- Closes one long side of the welded chassis box of a 350 kg indoor towing vehicle, between base plate and deck.
- Datum: top of the base plate, at mid-length. The deck's underside is 243 mm above it. The end walls meet this wall 330 mm to either side.
- A drive wheel, 200 mm in diameter, turns just inside, its axle 55 mm above the datum. It must come out sideways for service. The base plate is cut away beneath it, 192 mm long and open to the plate's outer edge.
- A dust cover, 252 mm wide and reaching from 4 to 188 mm up, closes that way out from outside. It has holes for four M5 screws, 234 × 130 mm apart, centred 85 mm up.
- Two lifting points hang on the wall near its top, 190 mm to either side, with 860 N each.
- Dry and dusty. 300 a year.

The wall has to carry the box and still let a 200 mm wheel through.

I cut it from 6 mm S235 plate, 660 × 243 mm, which welds to the base plate and end walls without folds. The opening is 216 mm wide and 170 high. That leaves 8 mm on either side of the wheel and 15 above it. It is open at the bottom, so the wheel meets no sill. The upper corners have a radius of 25 to spread the stress.

A bridge 73 mm high remains over the opening. Even with a lifting load of 860 N at its middle, it would see 860 × 216/4 = 46 N m, or 9 MPa.

The four M5 threads are tapped straight into the plate, 9 mm beside the opening. The cover then needs no loose nuts, which nobody could hold from behind.

The part in CadQuery (millimetres):

```python
"""Side wall, from outside: y is up, and z = 0 is the inner face. The origin is the middle of the opening, 85 above the top of the base plate."""

import cadquery as cq


def four(x, y):
    return [(i * x, j * y) for j in (-1, 1) for i in (-1, 1)]


BASE_Z = 33
BASE_T = 12
BASE_TOP = BASE_Z + BASE_T
DECK_Z = 288
WALL_T = 6
WALL_H = DECK_Z - BASE_TOP
WALL_JOINT_X = 330
HATCH = (216, 170)
HATCH_SCREWS = four(117, 65)
HATCH_Z = BASE_TOP + HATCH[1] / 2

opening = (
    cq.Workplane("XY")
    .center(0, -HATCH[1] / 2)
    .rect(HATCH[0], 2 * HATCH[1])
    .extrude(WALL_T)
    .edges("|Z")
    .fillet(25)
)

wall = (
    cq.Workplane("XY")
    .center(0, BASE_TOP + WALL_H / 2 - HATCH_Z)
    .rect(2 * WALL_JOINT_X, WALL_H)
    .extrude(WALL_T)
    .cut(opening)
    .faces(">Z")
    .workplane(origin=(0, 0, 0))
    .pushPoints(HATCH_SCREWS)
    .hole(5)
)

result = wall
```
